- Side of a small winch frame; it holds the outer bearing of the drum shaft.
- Datum: the drum's axis, with x towards the frame's base.
- Base: a steel plate 6.35 mm thick and 89 mm high, centred on the axis. Its outer face is at x 56, and its end meets this part's inner face.
- Bearing boss: 28 mm spigot through this part, 31.75 mm shoulder against its outer face. The bearing's middle is 12.7 mm outside that face.
- The drum turns 0.8 mm inside the inner face.
- Load on the bearing: 400 N down in use, 1.9 kN when the winch is wound against its stop.
- Base, leg and boss become one rigid piece.
- 120 a year; weld shop.

The bearing sits outside the leg, so its load twists the plate as well as pulling it down. With 4 mm plate the offset is 14.7 mm: 1.9 kN × 14.7 mm = 28 N·m. Across the section through the hole, 61 mm of plate, that makes 3 × 28,000 / (61 × 4²) = 86 MPa in shear, under half of what S355 bears.

The leg is laser cut, 78 × 89 mm. The hole is 28.2 mm, so the spigot drops in and locates the boss for welding. In front of the axis the leg runs on 25 mm, which leaves 11 mm of metal beyond the hole. The two free corners are rounded 2 mm.

Towards the base it stops at x 52.8, halfway across the base's edge. That half lap leaves a corner for a fillet weld on both sides. The frame is zinc plated after welding.

The model, in CadQuery:

```python
"""Short frame leg."""

import cadquery as cq

FRAME_H = 89
FRAME_T = 4
FRAME_BACK = 56
SHORT_LEG = 25
LEG_CORNER_R = 2
BASE_T = 25.4 / 4
SPIGOT_D = 28
WELD_GAP = 0.2
reach = SHORT_LEG

result = (
    cq.Workplane("XY")
    .box(
        reach + FRAME_BACK - BASE_T / 2,
        FRAME_H,
        FRAME_T,
        centered=(False, True, False),
    )
    .translate((-reach, 0, 0))
    .edges("|Z and <X")
    .fillet(LEG_CORNER_R)
    .cut(cq.Workplane("XY").circle((SPIGOT_D + WELD_GAP) / 2).extrude(FRAME_T))
)
```
